Please close the electronics bay of our farm drone from below against dust and wet grass. The bay's floor is a flat plate with large windows.

Datum: the aircraft's centre, x right, y to the nose, in mm.

- The canopy's rim surrounds the plate. Its inside measures 316.8 in x by 322.8 in y, with 45-degree corners 199.4 from the centre. Each corner has a notch, 32 wide and open at the bottom, for a 30 mm arm whose axis lies 20 above the rim's lower edge. A light strip's 1.6 mm lead comes in through the notch too, beside the arm.
- Leg seats, 37.6 x 35, touch the plate at (±106, ±120).
- M3 screw heads, 5.7 across, stand at (±141, ±78) and (±78, ±141), and at radii 112 and 186 on the four diagonals, 19 to each side.
- M3 nuts stand at (±42, ±13) and (±40, -116).
- Grommet flanges, 12 across, stand at (±27, -132), (±40, -132) and (-58, -130).
- A 2 mm lamp lead rises at (-12, -157). It must go in from the edge.

It carries no load. We need 100 a year.

The cover only has to keep dirt out, so I use 0.5 mm self-adhesive polycarbonate sheet, stuck to the plate. It needs no screws of its own and adds little mass. Laser cutting suits an outline with this many openings and needs no die for 100 a year.

The edge stops about 0.4 mm short of the inside of the canopy's rim, so the two don't rub and only a narrow gap stays open along the rim. The notches under the four arms stay open too, 32 mm wide and 5 mm high at the middle, and this flat cover can't shut them. Each needs a soft foam block, 40 mm wide, 20 mm high and 8 mm thick, hollowed for the arm, slit from above for the light strip's lead, and stuck on the cover's corner just inside the rim. Each leg gets a 40 x 37 mm opening and seats on the plate itself, not on soft film. Screw heads and nuts get 7 mm holes for the same reason, and those fastenings can be undone with the cover in place.

The four power grommets lie 13 mm apart in pairs. Separate holes would leave no web between them, so each pair shares a slot 13 mm wide. The fifth grommet has a 13 mm hole. For the lamp lead, a 4 mm slot runs in from the tail edge, and the lead slips in sideways with its plug on.

The model, in build123d:

```python
"""Belly cover."""

from math import cos, radians, sqrt
from build123d import *

ARM_Z = 500
ARM_ANGLES = (45, 135, 225, 315)
FLOOR_Z = 480
BELLY_T = 0.5
BELLY_PLAY = 0.4
CLAMP_RS = (112, 186)
CLAMP_BOLT = 19
SPACER_OUT = 141
SPACER_ALONG = 78
DECK_BOLTS = [(x, y) for x in (-42, 42) for y in (-13, 13)]
TAIL_BOLTS = [(-40, -116), (40, -116)]
LEAD_XS = (-40, -27, 27, 40)
LEAD_Y = -132
GROMMET_FLANGE = 12
PAYLOAD_HOLE, LIGHT_LEAD = (-58, -130), (-12, -157)
CANOPY_X, CANOPY_Y, CANOPY_CORNER = 160, 163, 201
CANOPY_WALL = 1.6
CANOPY_R = 4
SKID_X = 248
SKID_Z = 16
LEG_Y = 120
SPLAY = 17
FLANGE_W = 36
FLANGE_L = 35
LEG_TOP_S = (FLOOR_Z - SKID_Z) / cos(radians(SPLAY))


def outline(points):
    """A closed outline through (x, y) or (x, y, corner radius)."""
    with BuildSketch(mode=Mode.PRIVATE) as sketch:
        area = sum(a[0] * b[1] - a[1] * b[0] for a, b in zip(points, [*points[1:], points[0]]))
        Polygon(*[p[:2] for p in (points if area > 0 else points[::-1])], align=None)
        for p in points:
            if len(p) == 3:
                fillet(sketch.vertices().sort_by_distance((p[0], p[1], 0))[0], p[2])
    return sketch.sketch


def mirrored(points):
    """Completes the right half of an outline."""
    return [*points, *[(-p[0], *p[1:]) for p in points[::-1]]]


ARMS = [Rot(0, 0, angle) * Pos(0, 0, ARM_Z) for angle in ARM_ANGLES]
SIDES = [Rot(0, 0, angle) * Pos(SKID_X, 0, SKID_Z) * Rot(0, -SPLAY, 0) for angle in (0, 180)]
LEGS = [side * Pos(0, y, 0) for side in SIDES for y in (-LEG_Y, LEG_Y)]
LEG_TOPS = [leg * Pos(0, 0, LEG_TOP_S) * Rot(0, SPLAY, 0) for leg in LEGS]


def spot(place, x=0, y=0, z=0):
    return (place * Pos(x, y, z)).position


def flat(point):
    return point.X, point.Y


SLIT_SIDES, CLOSED_SIDES = ([flat(spot(arm, r, way * CLAMP_BOLT)) for arm in ARMS for r in CLAMP_RS] for way in (1, -1))
SIDE_SPACERS = [(i * SPACER_OUT, j * SPACER_ALONG) for i in (1, -1) for j in (1, -1)]
END_SPACERS = [(y, x) for x, y in SIDE_SPACERS]
FRAME_HOLES = SLIT_SIDES + CLOSED_SIDES + SIDE_SPACERS + END_SPACERS

# stuck under the lower plate, it shuts the plate's windows and reaches to the canopy's rim
inset = CANOPY_WALL + BELLY_PLAY
x, y, reach = CANOPY_X - inset, CANOPY_Y - inset, (CANOPY_CORNER - inset) * sqrt(2)
with BuildPart() as cover:
    with BuildSketch():
        add(outline(mirrored([(reach - y, -y, CANOPY_R), (x, x - reach, CANOPY_R), (x, reach - x, CANOPY_R), (reach - y, y, CANOPY_R)])))
        with Locations(*[flat(top.position) for top in LEG_TOPS]):
            RectangleRounded(FLANGE_W + 4, FLANGE_L + 2, 4, mode=Mode.SUBTRACT)
        with Locations(*FRAME_HOLES, *DECK_BOLTS, *TAIL_BOLTS):
            Circle(3.5, mode=Mode.SUBTRACT)
        with Locations(*[(way * sum(LEAD_XS[2:]) / 2, LEAD_Y) for way in (-1, 1)]):
            SlotCenterToCenter(LEAD_XS[3] - LEAD_XS[2], GROMMET_FLANGE + 1, mode=Mode.SUBTRACT)
        with Locations(PAYLOAD_HOLE):
            Circle(GROMMET_FLANGE / 2 + 0.5, mode=Mode.SUBTRACT)
        with Locations((LIGHT_LEAD[0], -y)):
            SlotCenterToCenter(2 * (y + LIGHT_LEAD[1]), 4, rotation=90, mode=Mode.SUBTRACT)
    extrude(amount=BELLY_T)

result = cover.part
```
